- Supports one end of a 20 mm ball screw that moves a marking tool. One stands at the drive end, one at the bearing end; a single design for both is preferred.
- Datum: the screw's axis.
- Base: a milled bed, drilled to suit and screwed from underneath. The bracket stands in a recess 2 mm deep and 82 mm wide, whose floor is 84 mm below the axis, set against its front flank, 40 mm from the axis.
- Drive end, outer side: gearbox with a 32 mm spigot, 4 mm long, and four M6 threads on a 48 mm square. Its output, 25 mm across, reaches 10 mm in.
- Bearing end, outer side: flanged bearing 60 mm across and 25 thick, three M6 screws on a 46 mm circle, one at the top.
- Both ends, inner side: a rubber buffer with an M8 stud, 46 mm below the axis.
- Screw thrust: up to 4.5 kN either way.
- 3,000 a year.

Thrust high above the bed tries to tip the bracket: 4,500 × 84 = 378 N m. That sets the thickness. In a 20 mm plate two M8 on its middle line would each have to hold 19 kN, more than their preload of about 17. At 40 mm thick there is room for two rows, 10 and 30 mm from the face, and the hardest-pulled screw sees 5.7 kN.

One design serves both ends because the two faces differ. One has a bored 32 mm seat, 6 mm deep, for the gearbox; the other has the bearing's three threads. The gearbox screws pass right through, and the buffer's M8 thread goes through too, so the buffer fits on whichever face looks inward.

The 28 mm bore clears the screw by 4 mm all round and the gearbox's output by 1.5 mm. The bracket is 80 mm wide and 124 high, milled from 6061-T6 plate, with holes from two faces and the foot.

The model, in FreeCAD:

```python
"""End bracket. The screw's axis is z and up is +y; the gearbox's face is at z = 0, the bearing's at z = 40."""

import math
import FreeCAD as App
import Part
from FreeCAD import Vector

PITCH = {3: 0.5, 4: 0.7, 5: 0.8, 6: 1, 8: 1.25, 10: 1.5, 12: 1.75, 16: 2, 20: 2.5, 24: 3, 27: 2}
CLEAR = {3: 3.4, 4: 4.5, 5: 5.5, 6: 6.6, 8: 9, 10: 11, 12: 13.5, 16: 17.5, 24: 30}
FIT_LEAD = 1
LEAD_ANGLE = 30


def polar(r, angle, about=(0, 0)):
    return (about[0] + r * math.cos(math.radians(angle)), about[1] + r * math.sin(math.radians(angle)))


def ring(pcd, count, start=0, about=(0, 0)):
    return [polar(pcd / 2, start + 360 * k / count, about) for k in range(count)]


def grid(us, vs):
    return [(u, v) for u in us for v in vs]


PLATE_THICK = 20
DECK_THICK = 8
SCREW_AT = (-65, 112)
BED_WASHER = (10.5, 20, 2)  # bore, outer, width
BED_UNDER = DECK_THICK + BED_WASHER[2]
BED_TOP = BED_UNDER + PLATE_THICK
BED_SEAT = BED_TOP - 2
BRACKET_THICK = 40
BRACKET_FEET = (-25, 25)
BRACKET_ROWS = (10, 30)
GEARBOX_SPOTS = grid((-24, 24), (-24, 24))
END_BRACKET = [(-40, BED_SEAT - SCREW_AT[1]), (40, BED_SEAT - SCREW_AT[1]), (40, 40), (-40, 40)]
CORNER_RADIUS = 8  # the two top corners
BRACKET_BORE = 28
SEAT_D, SEAT_DEPTH = 32, 6
BEARING_SPOTS, BUFFER_SPOT = ring(46, 3, 90), (0, -46)
# axis, spots, mouth, end, d, kind
END_BRACKET_HOLES = {
    "gearbox": ("Z", GEARBOX_SPOTS, BRACKET_THICK, 0, CLEAR[6], "drill"),
    "bearing": ("Z", BEARING_SPOTS, BRACKET_THICK, BRACKET_THICK - 18, 6, "tap"),
    "buffer": ("Z", [BUFFER_SPOT], BRACKET_THICK, 0, 8, "tap"),
    "feet": ("Y", grid(BRACKET_FEET, BRACKET_ROWS), END_BRACKET[0][1], END_BRACKET[0][1] + 22, 8, "tap"),
}


def point(axis, spot, along):
    u, v = spot
    return Vector(u, along, v) if axis == "Y" else Vector(u, v, along)


def pilot_drill(mouth, end, d, kind):
    """Diameter and depth of the drill that goes first."""
    depth = abs(end - mouth)
    if kind == "tap":
        return round(d - PITCH[d] + 0.01, 1), depth + 3 * PITCH[d]
    return d, depth + 0.5


def drill(axis, spots, mouth, end, d, kind):
    """Drilled and tapped holes, with their drill points."""
    cutters = []
    way = point(axis, (0, 0), math.copysign(1, end - mouth))
    pilot_d, depth = pilot_drill(mouth, end, d, kind)
    for spot in spots:
        start = point(axis, spot, mouth)
        if kind == "tap":
            cutters.append(Part.makeCylinder(d / 2, abs(end - mouth), start, way))
        cutters.append(Part.makeCylinder(pilot_d / 2, depth, start, way))
        cutters.append(Part.makeCone(pilot_d / 2, 0, 0.3 * pilot_d, start + way * depth, way))
    return cutters


profile = Part.makePolygon([Vector(x, y, 0) for x, y in END_BRACKET + END_BRACKET[:1]])
plate = Part.Face(profile).extrude(Vector(0, 0, BRACKET_THICK))
top_corners = [e for e in plate.Edges
               if e.BoundBox.ZLength > BRACKET_THICK - 0.01 and e.CenterOfMass.y > 39.9]
plate = plate.makeFillet(CORNER_RADIUS, top_corners)

plate = plate.cut(Part.makeCylinder(BRACKET_BORE / 2, BRACKET_THICK))

# The seat, with its lead-in
flared = SEAT_D + 2 * FIT_LEAD * math.tan(math.radians(LEAD_ANGLE))
plate = plate.cut(Part.makeCone(flared / 2, SEAT_D / 2, FIT_LEAD))
plate = plate.cut(Part.makeCylinder(SEAT_D / 2, SEAT_DEPTH - FIT_LEAD, Vector(0, 0, FIT_LEAD)))

for holes in END_BRACKET_HOLES.values():
    for cutter in drill(*holes):
        plate = plate.cut(cutter)

result = plate.removeSplitter()
Part.show(result)
```
